Left half of a toy dinosaur's head, with a toothed mouth. Millimetres; x rearward, z up, seam at y = 0. The right half closes on it with four 2.3 x 8 self-tapping screws, driven from the right.

Neck: axis through (−64.5, 182), leaning 10° forward. Along it: an 18.2 collar from the neck's top at 0 up to 3.5, O-ring 16 x 1.5 at 1.8, then a 24 flange. Two lugs, fore and aft, 9 wide, reach 17 out at 4 to 7 up; they must stop the head at ±30°.

Eye window, corners (x/z/radius): −138/223/0, −116/209.3/12, −91/208.7/3, −79/227/2.8, −103/224.7/60, −120/221.7/1.5, −135/229.5/0; its 1.5 flange lies 2.1 to 3.3 under the skin. Lamp board 26 x 13 x 1.6, upright across (−74, 222). Cheek disc 26.6 across at (−74, 197.5), seated 21 out; central screw, 2.4 peg 7 behind. Lead sleeve 3.5 x 8, upright at (−66.5, 206), gripped to 3.1.

Snout load 30 N, 1.83 N m at the neck. 100,000 yearly.

A shell with this much inside it is a job for moulded ABS, drawn sideways from the seam, with 2 mm walls. Since the screws come from the right, this half carries the bosses, and a 0.9 mm lip that lies in the other half's rebate.

The neck's collar turns in an 18.5 mm bore through a 3 mm floor. That squeezes the O-ring from 1.5 to 1.25 mm, which gives the friction. Two blocks, one for each direction, meet a lug face to face at 30 degrees, about 15.5 mm out. The right half shares the load, so each takes 1,830 / 31 = 59 N.

The mouth is a groove about 2 mm deep with bevelled lips. The wall steps inward behind it, so it is thinned in two places only: at the gaps between the teeth, which are 0.6 mm deep and leave 1.4 mm, and at the upper lip below the eye window's front lower corner, where the step makes room for the window's flange and about 1 mm is left. The gaps between the teeth are slanted to let the mould draw. Lamp board and cheek disc get channels with funnels and a flat seat. The jaw's tip is the weak spot: it may yield locally near the full snout load, and needs a test.

CAD program (build123d, mm):

```python
"""Head left."""

import math
from bisect import bisect
from functools import cache
from itertools import accumulate
from build123d import *

WALL = 2.0
FIN = 0.9
DRAFT = math.tan(math.radians(1))  # ribs and bosses
PIN_DRAFT = math.tan(math.radians(0.6))  # cored holes and windows
FIN_DRAFT = math.tan(math.radians(0.5))
SKIN_DRAFT = math.tan(math.radians(1.5))
PLAY = 0.3
LIP_FACES, LIP_HEIGHT, LIP_GAP = (1, 1.9), 0.9, 0.1  # at each seam a lip of one half lies in a rebate of the other; its faces lie so far under the skin
PANE_FLANGE = 1.5
PILOT_D, CLEAR_D, BOSS_D, WELL_D, WELL_BORE = 1.9, 2.6, 4.6, 7.2, 5.0
BOSS_TIP, WELL_SEAT, PILOT_DEPTH = 1.2, 3.0, 16  # the boss's tip enters the well and locates the halves
HEAD_PROFILE = [(-64, 175, 2.5), (-51.5, 179.5, 2.7), (-43.5, 188.5, 3.1), (-39, 199, 3.4), (-38.5, 210, 3.4), (-42, 221.5, 3.2), (-51, 230.5, 2.9),
                (-63, 236, 2.7), (-78, 238.5, 2.6), (-93, 238, 2.7), (-107.5, 235, 3), (-119.5, 229.5, 3.3), (-128, 221, 3.3), (-131.5, 211, 3.1),
                (-129.5, 201, 2.8), (-121, 192, 2.5), (-107, 186, 2.3), (-92, 181.5, 2.2), (-78, 177, 2.3)]
HEAD_POLE, HEAD_HALF = (-70, 204), 27.5
VISOR = [(-138, 223, 0), (-116, 209.3, 12), (-91, 208.7, 3), (-79, 227, 2.8), (-103, 224.7, 60), (-120, 221.7, 1.5), (-135, 229.5, 0)]
MOUTH = [(-129.4, 2, 208.6, 2.4), (-129.2, -3, 208.6, 2.4), (-128.5, -8, 208.4, 2.4), (-126.9, -12.6, 208, 2.4), (-124, -16.5, 207.4, 2.4), (-120, -19.4, 206.8, 2.4), (-115, -21.6, 206, 2.4),
         (-110, -23, 205.2, 2.3), (-105.5, -23.9, 204.4, 2.1), (-102.3, -24.3, 202.9, 1.7), (-99.6, -24.2, 199.9, 1.6), (-96.8, -23.7, 196.7, 1.4), (-93.5, -23.3, 195, 0.9), (-89.5, -23.3, 194.4, 0.8), (-84, -23.4, 194, 0.8)]
LIP_SLOPES, MOUTH_REACH = (32, 33), 4.5  # the bevels of upper and lower lip, in degrees; the floor lies about 2 under the lips
TOOTH_GAPS, TOOTH_GAP, TOOTH_RELIEF = [1.3, 2.15, 2.7, 3.6, 4.5, 5.35, 6.15, 6.9, 7.7], 0.4, 0.6  # where they lie, counted in rows of MOUTH; their width at the root, and their depth
JAW = [(-140, 168), (-85.5, 168), (-83, 193.9), *[(x, z) for x, _, z, _ in MOUTH[:2:-1]], (-140, 209.5)]
CHIN_PROFILE = [(-64, 173.5, 1.9), (-44, 187, 2), (-39, 208, 2), (-52, 231, 2), (-85, 239, 2), (-114, 233, 2.3), (-127.6, 221, 2.6), (-130.9, 211, 2.6),
                (-129.2, 200.7, 2.6), (-121.3, 191.4, 2.2), (-107.2, 185.3, 2), (-92.2, 180.7, 1.9), (-78, 176, 1.9)]
FLANK_PROFILE = [(-70, 168, 1.65), (-44, 176, 2.1), (-34, 204, 2.4), (-50, 236, 2.4), (-85, 244, 2.4), (-120, 234, 2.6), (-133.5, 211, 2.6), (-131, 196, 2.4), (-120, 184, 1.8), (-97, 175, 1.7)]
CHIN_HALF, FLANK_HALF = 38, 28.4
CHEEK, CHEEK_RADIUS, CHEEK_SEAT = (-74, 197.5), 13.3, 21
CHEEK_FLARE = (24.5, 48)  # the level from which the recess flares, and its slope
DISC_KEY, DISC_KEY_D = 7, 2.4  # a peg clocks the cheek disc
HEAD_SCREWS = [(-108, 194), (-46.5, 201), (-57, 224), (-92, 231.5)]
HEAD_LIP_GAPS = [(-140, -115, 203, 229), (-89, -41, 160, 191)]  # at mouth and visor, and at the neck
EYE_BOARD, LEAD_GRIP = (-74, 222), (-66.5, 206)
SLEEVE_GRIP = 3.1
NECK, NECK_TILT, NECK_RADIUS, NECK_RANGE = (-64.5, 182), 10, 20.5, 30
NECK_GAP, NECK_FLOOR = 0.2, 3.0
SPIGOT_D = 18.2
NECK_LUG_HALF = 4.5
NECK_LUG_HEIGHT = 3
NECK_STOP = (10, 12.4)
LIGHT_BOARD_SIZE, BOARD_THICKNESS = (26, 13), 1.6  # the lamp board
GUIDE_TIP, GUIDE_GRIP, GUIDE_FUNNEL = 2, 0.9, 0.45  # its channels end so far from the parting


def polar(r, degrees, centre=(0, 0)):
    return centre[0] + r * math.cos(math.radians(degrees)), centre[1] + r * math.sin(math.radians(degrees))


def swung(point, degrees, about=(0, 0)):
    """A point of the side view, turned anticlockwise."""
    dx, dz = point[0] - about[0], point[1] - about[1]
    return polar(math.hypot(dx, dz), math.degrees(math.atan2(dz, dx)) + degrees, about)


def swing(degrees, about=(0, 0), y=0):
    """The same turn as a placement."""
    x, z = swung((0, 0), degrees, about)
    return Location((x, y, z), (0, -degrees, 0))


def frame(origin, degrees=0, y=0):
    """Places a piece with its origin on a point of the side view."""
    return Location((origin[0], y, origin[1]), (0, -degrees, 0))


def rectangle(x0, x1, z0, z1, r=0):
    return [(x0, z0, r), (x1, z0, r), (x1, z1, r), (x0, z1, r)]


def outline(corners, inset=0.0, y=0.0, flare=0.0):
    """A closed wire through anticlockwise corners (x, z, radius), set in by inset. flare: how much its plane moves toward -y with each mm of x."""
    points, bends = [Vector(c[0], y, c[1]) for c in corners], []
    for k, corner in enumerate(corners):
        a, b = (points[k] - points[k - 1]).normalized(), (points[(k + 1) % len(points)] - points[k]).normalized()
        turn = math.atan2(a.X * b.Z - a.Z * b.X, a.dot(b))
        inward = Vector(-a.Z - b.Z, 0, a.X + b.X).normalized()
        tip = points[k] + inward * (inset / math.cos(turn / 2))
        r = max(corner[2] - math.copysign(1, turn) * inset, 0.3) if len(corner) > 2 and corner[2] else 0
        run = r * abs(math.tan(turn / 2))
        arc = tip - a * run, tip + inward * math.copysign(r / math.cos(turn / 2) - r, turn), tip + b * run
        bends.append((*[point - Vector(0, flare * point.X, 0) for point in arc], r))
    edges = []
    for k, (start, middle, end, r) in enumerate(bends):
        edges.append(Edge.make_line(bends[k - 1][2], start))
        if r:
            edges.append(Edge.make_three_point_arc(start, middle, end))
    return Wire(edges)


def slab(corners, *levels):
    """A ruled solid through an outline at levels (y, inset)."""
    return Solid.make_loft([outline(corners, inset, y) for y, inset in levels], ruled=True)


def prism(corners, y0, y1, inset=0.0):
    return Solid.extrude(Face(outline(corners, inset, y0)), (0, y1 - y0, 0))


def rib(corners, tip, root, inset=0.0, draft=DRAFT):
    """An outline that has its size at the tip and grows by the draft toward the root."""
    return slab(corners, (tip, inset), (root, inset - abs(root - tip) * draft))


def fin(corners, tip, root=-40):
    return rib(corners, tip, root, draft=FIN_DRAFT)


def block(x0, x1, y0, y1, z0, z1):
    return Solid.make_box(x1 - x0, y1 - y0, z1 - z0, Plane((x0, y0, z0)))


def section(points):
    """A face through points; a list of one point is the middle of an arc."""
    edges = []
    for k, point in enumerate(points):
        before, after = points[k - 1], points[(k + 1) % len(points)]
        if isinstance(point, list):
            edges.append(Edge.make_three_point_arc(before, point[0], after))
        elif not isinstance(after, list):
            edges.append(Edge.make_line(point, after))
    return Face(Wire(edges))


def turned(centre, profile):
    """A profile (radius, y) revolved about the y axis through centre."""
    return Solid.revolve(section(profile), 360, Axis.Y).moved(Location((centre[0], 0, centre[1]), (0, 37, 0)))


def upright(profile):
    """A profile (radius, z) revolved about z, with its seam on the +y side."""
    return Solid.revolve(section(profile), 360, Axis.Y).moved(Location(Plane((0, 0, 0), (0, 1, 0), (1, 0, 0))))


def spindle(x, d, z0, z1):
    """An upright cylinder in the parting plane."""
    return upright([(0, z0), (d / 2, z0), (d / 2, z1), (0, z1)]).moved(Location((x, 0, 0)))


def pin(centre, d, y0, y1):
    return turned(centre, [(0, y0), (d / 2, y0), (d / 2, y1), (0, y1)])


def post(centre, d, tip, root, draft=DRAFT):
    """A round post or hole of diameter d at its tip, drafted toward its root."""
    return turned(centre, [(0, tip), (d / 2, tip), (d / 2 + abs(root - tip) * draft, root), (0, root)])


def pilot(centre, mouth, floor, d=PILOT_D):
    """A cored hole of diameter d at its mouth, narrowing toward its floor."""
    outside = mouth + math.copysign(1, mouth - floor)
    return turned(centre, [(0, outside), (d / 2 + PIN_DRAFT, outside), (d / 2 - abs(mouth - floor) * PIN_DRAFT, floor), (0, floor)])


def flared(centre, r, floor, rim, slope, inset):
    """A round recess whose wall rises from its floor to the level rim, and flares from there at slope degrees from the floor."""
    knee, rise = inset * math.tan(math.radians(90 - slope) / 2) - rim, 10 * math.tan(math.radians(slope))
    r += inset + 0.06
    return turned(centre, [(0, inset - floor), (r - 0.06, inset - floor), (r, knee), (r + 10, knee - rise), (0, knee - rise)])


def quadrant(a, b, n, count):
    """Even steps along a quarter of a superellipse, as fractions from (1, 0) to (0, 1). n: 2 is round, 5 nearly square."""
    fine = [(math.cos(t) ** (2 / n), math.sin(t) ** (2 / n)) for t in (k * math.pi / 1200 for k in range(600))] + [(0, 1)]
    run = [0, *accumulate(math.hypot((q[0] - p[0]) * a, (q[1] - p[1]) * b) for p, q in zip(fine, fine[1:]))]
    steps = []
    for k in range(count):
        s = run[-1] * k / count
        i = bisect(run, s) - 1
        steps.append(tuple(p + (q - p) * (s - run[i]) / (run[i + 1] - run[i]) for p, q in zip(fine[i], fine[i + 1])))
    return steps + [(0, 1)]


def past(inset):
    """Each layer of a shell runs a little further past the parting than the one outside it."""
    return 0.1 + 0.1 * inset


def pebble(profile, pole, half, inset=0.0, crown=0.06, more=0.0):
    """A rounded half body: its side profile (x, z, fullness) shrinks toward the pole, where it is widest. more: it runs so much further past the parting."""
    spokes, deep = [], half - inset + past(inset) + more
    for k, (x, z, n) in enumerate(profile):
        (x0, z0, _), (x1, z1, _) = profile[k - 1], profile[(k + 1) % len(profile)]
        way = (Vector(x - x0, z - z0).normalized() + Vector(x1 - x, z1 - z).normalized()).normalized()
        arm = Vector(x - way.Y * inset - pole[0], 0, z + way.X * inset - pole[1])
        lean = SKIN_DRAFT * half / arm.length
        spokes.append([Vector(pole[0], past(inset) + more - up * deep, pole[1]) + arm * ((crown + (1 - crown) * out) * (1 - lean * up)) for out, up in quadrant(arm.length, half, n, 18)])
    steps = [0, *accumulate(math.dist(a[:2], b[:2]) for a, b in zip(profile, profile[1:] + profile[:1]))]
    return Solid.make_loft([Wire([Edge.make_spline(list(ring), periodic=True, parameters=steps)]) for ring in zip(*spokes)])


def between(rows, t):
    """A row on the smooth curve through all rows; t counts them."""
    k = min(int(t), len(rows) - 2)
    t, b, c = t - k, rows[k], rows[k + 1]
    a = rows[k - 1] if k else [2 * p - q for p, q in zip(b, c)]
    d = rows[k + 2] if k + 2 < len(rows) else [2 * q - p for p, q in zip(b, c)]
    return [q + t / 2 * (r - p + t * (2 * p - 5 * q + 4 * r - s + t * (3 * (q - r) + s - p))) for p, q, r, s in zip(a, b, c, d)]


def wedge(z, way, x0=-100, x1=100, far=60):
    """All above (way 1) or below (-1) a level that is drafted away from the parting."""
    points = [(x0, 2, z + way * 2 * DRAFT), (x0, -far, z - way * far * DRAFT), (x0, -far, z + way * far), (x0, 2, z + way * far)]
    return Solid.extrude(section(points), (x1 - x0, 0, 0))


def beyond(y=0.0):
    """All on the far side of the parting."""
    return block(-300, 300, y, 100, -100, 400)


def boss(centre, root=-40):
    return post(centre, BOSS_D, 0, root).cut(pilot(centre, 0, -PILOT_DEPTH))


def boss_tip(centre):
    return turned(centre, [(PILOT_D / 2, 0), (BOSS_D / 2, 0), (BOSS_D / 2 - 0.03, BOSS_TIP - 0.3), (BOSS_D / 2 - 0.3, BOSS_TIP), (PILOT_D / 2 + 0.05, BOSS_TIP)])


def well(centre):
    return post(centre, WELL_D, 0, -40)


def well_bore(centre, seat=WELL_SEAT):
    socket, mouth = (BOSS_D + 0.2) / 2, WELL_BORE / 2 + 40 * DRAFT
    return turned(centre, [(0, 1), (socket, 1), (socket, -BOSS_TIP), (CLEAR_D / 2, -BOSS_TIP), (CLEAR_D / 2, -seat), (WELL_BORE / 2, -seat), (mouth, -43), (0, -43)])


def seam(layer):
    """The face in which a layer of a shell meets the parting."""
    return max(layer.intersect(Face.make_rect(600, 600, Plane.XZ)).faces(), key=lambda face: face.area)


def seam_band(face, faces, y0, y1, gaps, inset):
    """A band round the seam between two depths under the skin. face: the seam at a depth. gaps: where the band is left out (x0, x1, z0, z1)."""
    outer, inner = (face(depth).outer_wire() for depth in faces)
    band = Solid.extrude(Face(outer, [inner]), (0, y1 - y0, 0)).moved(Location((0, y0, 0)))
    return band.cut(*[prism(rectangle(*gap), -3, 3, inset) for gap in gaps]).solids()


def lip(face, gaps):
    return seam_band(face, LIP_FACES, 0, LIP_HEIGHT, gaps, 0)


def rebate(face, gaps, more=0.0):
    return seam_band(face, (LIP_FACES[0] - LIP_GAP - more, WALL + 0.4), -LIP_HEIGHT - 1.5 * LIP_GAP - more, 0.5, gaps, 3 * LIP_GAP + more)


def board_guides(place, keel=False):
    """Two channels for the long edges of a small board that lies across the shell, each with a funnel, and a fin as the seat of its end"""
    edge, half, end = LIGHT_BOARD_SIZE[1] / 2 + 0.1, BOARD_THICKNESS / 2 + 0.17, LIGHT_BOARD_SIZE[0] / 2 + 0.1
    guides = [fin(rectangle(-FIN / 2, FIN / 2, -half - FIN, half + FIN), -end)]
    for turn in (0, 180):
        cheeks = fin(rectangle(edge - GUIDE_GRIP, edge + 0.1 + FIN, -half - FIN, half + FIN), -GUIDE_TIP)
        groove = slab(rectangle(0, edge + 0.1, -half, half), (0.1 - GUIDE_TIP, -GUIDE_FUNNEL - 0.1), (-GUIDE_TIP - GUIDE_FUNNEL, 0), (-41, 38 * FIN_DRAFT))
        guides.append(cheeks.cut(groove).moved(swing(turn)))
    if keel:  # a fin under the board's middle, with a ramp at its tip; not used in this part
        low, top = -half - FIN - 3, -BOARD_THICKNESS / 2 - 0.15
        ramp = Solid.extrude(section([(-2, 1 - GUIDE_TIP, top - 1), (-2, -GUIDE_TIP - 2, top + 0.1), (-2, 1 - GUIDE_TIP, top + 1)]), (4, 0, 0))
        guides[0] = fin(rectangle(-FIN / 2, FIN / 2, low, half + FIN), -GUIDE_TIP).cut(fin(rectangle(-2, 2, top + 0.1, 5), -end, 0), ramp)
    return [guide.moved(place) for guide in guides]


def window_prism(window, lean, inset=0.0, draft=-PIN_DRAFT):
    """A window's outline drawn out along y, drafted or leaning."""
    return Solid.make_loft([outline(window, inset + (0 if lean else draft * (1 - y)), y).moved(Location((lean * y, 0, 0))) for y in (1, -40)], ruled=True)


NECK_FRAME = frame(NECK, NECK_TILT)


@cache
def head_skin(inset):
    return pebble(HEAD_PROFILE, HEAD_POLE, HEAD_HALF, inset)


@cache
def jaw_skin(inset):
    return pebble(CHIN_PROFILE, HEAD_POLE, CHIN_HALF, inset) & pebble(FLANK_PROFILE, HEAD_POLE, FLANK_HALF, inset, more=0.05)


def jaw_zone(inset):
    """The jaw's share of the side view. Its rear end lies further forward in each layer under the skin."""
    return prism([(x - inset * (k in (1, 2)), z) for k, (x, z) in enumerate(JAW)], -40, 2)


@cache
def head_layer(inset):
    """Skull and jaw as one body."""
    with BuildPart() as layer:
        add(head_skin(inset))
        add(jaw_zone(inset), mode=Mode.SUBTRACT)
        add(jaw_skin(inset) & jaw_zone(inset))
    return layer.part


def head_seam(inset):
    return seam(head_layer(inset))


def mouth_station(t):
    """The floor's middle at a row of MOUTH or between two, the level way out of the head there, the floor's height, and how much the line's slope stretches an upright section."""
    x, y, z, height = between(MOUTH, t)
    run = Vector(between(MOUTH, min(t + 0.1, len(MOUTH) - 1))[:3]) - Vector(between(MOUTH, max(t - 0.1, 0))[:3])
    out = Vector(run.Y, -run.X, 0)
    return Vector(x, y, z), out.normalized(), height, run.length / out.length


def mouth_groove(inset):
    """A groove with bevelled lips, from the snout round to the cheek."""
    with BuildPart() as groove:
        sections = []
        for row in range(len(MOUTH)):
            middle, out, height, stretch = mouth_station(row)
            upper, lower = (stretch * math.tan(math.radians(slope)) for slope in LIP_SLOPES)
            half, reach = height / 2 + 0.5 * inset * stretch, MOUTH_REACH + inset
            corners = [(0, -half), (reach, -half - reach * lower), (reach, half + reach * upper), (0, half)]
            sections.append(section([middle + out * (u - inset) + Vector(0, 0, v) for u, v in corners]))
        loft(sections)
    return groove.part


def tooth_gap(t):
    """A notch in the groove's floor. Its rear wall lies along the mould's pull."""
    middle, out, height, _ = mouth_station(t)
    along, root = Vector(-out.Y, out.X, 0), middle - out * TOOTH_RELIEF
    front, rear = root - along * (TOOTH_GAP / 2), root + along * (TOOTH_GAP / 2)
    pull = Vector(2 * DRAFT, -1, 0)
    corners = [front, rear, rear + pull * (0.8 / pull.dot(out)), front + (out - along * 0.25) * 0.8]
    return Solid.extrude(section([corner - Vector(0, 0, height / 2 - 0.2) for corner in corners]), (0, 0, height - 0.4))


def mouth_backing(inset):
    """Keeps the wall whole behind the groove, and stays clear of the visor's flange"""
    return mouth_groove(inset).cut(window_prism(VISOR, 0, -PANE_FLANGE - 0.15, DRAFT))


def cheek_recess(inset):
    return flared(CHEEK, CHEEK_RADIUS + 0.2, CHEEK_SEAT, *CHEEK_FLARE, inset)


def collar_bore():
    r, top = (SPIGOT_D + PLAY) / 2, NECK_GAP + NECK_FLOOR + 1
    return upright([(0, -3), (r, -1), (r, top), (0, top)]).moved(NECK_FRAME)


@cache
def head_outside():
    with BuildPart() as head:
        add(head_layer(0))
        add(mouth_groove(0), mode=Mode.SUBTRACT)
        add([tooth_gap(t) for t in TOOTH_GAPS], mode=Mode.SUBTRACT)
        add(wedge(NECK_GAP + 0.8, -1).moved(NECK_FRAME), mode=Mode.SUBTRACT)
        add(upright([(0, NECK_GAP), (NECK_RADIUS, NECK_GAP), (NECK_RADIUS + 1, 6), (0, 6)]).cut(wedge(NECK_GAP + 0.05, -1)).moved(NECK_FRAME))
        add(cheek_recess(0), mode=Mode.SUBTRACT)
        add(window_prism(VISOR, 0), mode=Mode.SUBTRACT)
    return head.part


def sleeve_saddle():
    x, z = LEAD_GRIP
    return rib(rectangle(x - 3.2, x + 3.2, z - 0.8, z + 0.8), 0, -30).cut(spindle(x, SLEEVE_GRIP, z - 3, z + 3))


def neck_stops(floor):
    """Each block ends in a face that lies flat on a lug at the end of the neck's range"""
    blocks = []
    for way in (-1, 1):
        x0, x1 = sorted(way * x for x in NECK_STOP)
        lug = block(-30, 30, -NECK_LUG_HALF, 20, -5, 20).moved(Rot(0, 0, -way * NECK_RANGE))
        blocks.append(fin(rectangle(x0, x1, floor - 1, floor + 1 + NECK_LUG_HEIGHT), -10).cut(lug).moved(NECK_FRAME))
    return blocks


@cache
def head_room():
    floor = NECK_GAP + NECK_FLOOR
    with BuildPart() as room:
        add(head_layer(WALL))
        add(wedge(floor, -1).moved(NECK_FRAME), mode=Mode.SUBTRACT)
        add(cheek_recess(WALL), mode=Mode.SUBTRACT)
        add(mouth_backing(WALL), mode=Mode.SUBTRACT)
        add([*neck_stops(floor), *board_guides(frame(EYE_BOARD, 90)), sleeve_saddle()], mode=Mode.SUBTRACT)
        add(collar_bore())
        add([pin(CHEEK, CLEAR_D, -15, -CHEEK_SEAT - 1), pin(polar(DISC_KEY, 0, CHEEK), DISC_KEY_D + 0.2, -15, -CHEEK_SEAT - 1)])
    return room.part


outer = head_outside()
room = head_room()
screws = HEAD_SCREWS
wells = False
face = head_seam
gaps = HEAD_LIP_GAPS

with BuildPart() as half:
    add(outer)
    add(room.cut(*[well(at) if wells else boss(at) for at in screws]), mode=Mode.SUBTRACT)
    add(beyond(), mode=Mode.SUBTRACT)
    if wells:
        add([*[well_bore(at) for at in screws], *rebate(face, gaps)], mode=Mode.SUBTRACT)
    else:
        add([*[boss_tip(at) for at in screws], *lip(face, gaps)])

result = half.part
```
